Under a window cleaning robot, a fan lowers the air pressure in a room between the chassis and a floating plate. The joint between the two must stay closed while the plate moves, and must hardly push on it.

- Datum: the glass, z = 0.
- Chassis groove: centre line a rectangle of 186 x 103 mm with 14 mm corners; 1.6 mm wide; roof at z = 15.2, mouth at z = 11.2.
- Plate's top face: normally at z = 6.3, moving between 4.8 and 8.8.
- Pressure: 0.02 to 0.035 bar lower inside than outside.
- Springs of 8.4 mm diameter stand outside the ring at (±76, ±68) from its middle; air holes in the plate reach 83 x 49 mm from the middle.
- Dust, lint and cleaning fluid.
- Fitted by hand, without adhesive; 60,000 a year.

A face seal that follows 4 mm of travel with little force has to bend, not compress. So this is a thin lip on a collar, pressed in one piece from silicone.

The collar is 1.9 mm wide in a 1.6 mm groove, and that squeeze of 0.3 mm holds it. Its top narrows to 1.1 mm, so it enters easily.

The lip leans outward by 6.6 mm from the groove's centre line. The higher pressure outside therefore lies on its upper face and presses it on the plate, and the vacuum does the sealing work. It thins toward a 0.25 mm tip, which keeps the push on the plate low.

Moulded free, the tip reaches z = 4.5. At the plate's lowest position it is still bent by 0.3 mm, so contact is never lost. The ring strips off its core, as the rubber stretches over the collar.

The part in build123d (millimetres):

```python
"""Lip seal. A collar squeezed into the chassis' groove, and a lip that the outside air presses on the plate. The lip is drawn free, as moulded; the plate bends it up at every point of its travel."""

from build123d import *

WALL = 1.8
CHASSIS_Z = 15.2
PLATE_Z = 4.5
SKIN_Z = PLATE_Z + WALL
DROP = 1.5
SEAL = (186, 103)
SEAL_R = 14
SEAL_Z = 11.2
SEAL_COLLAR = 1.9
SEAL_FLARE, SEAL_TIP, SEAL_PRELOAD = 6.6, 0.25, 0.3  # the lip is still bent by SEAL_PRELOAD at the plate's lower stop


def level(z):
    return Plane.XY.offset(z)


def rounded(w, h, r, at=(0, 0)):
    with BuildSketch() as sketch:
        with Locations(at):
            RectangleRounded(w, h, r)
    return sketch.sketch


def seal_outline(margin=0.0):
    return rounded(SEAL[0] + 2 * margin, SEAL[1] + 2 * margin, SEAL_R + margin)


lip_z, side = SKIN_Z - DROP - SEAL_PRELOAD, SEAL_COLLAR / 2
with BuildPart() as seal:
    for margin, z in ((side - 0.4, CHASSIS_Z), (side, CHASSIS_Z - 0.8), (side, SEAL_Z - 0.3), (SEAL_FLARE, lip_z + SEAL_TIP), (SEAL_FLARE, lip_z)):
        with BuildSketch(level(z)):
            add(seal_outline(margin))
    loft(ruled=True)
    for margin, z in ((0.4 - side, CHASSIS_Z), (-side, CHASSIS_Z - 0.8), (-side, SEAL_Z - 0.1), (SEAL_FLARE - SEAL_TIP, lip_z)):
        with BuildSketch(level(z)):
            add(seal_outline(margin))
    loft(ruled=True, mode=Mode.SUBTRACT)

result = seal.part
```
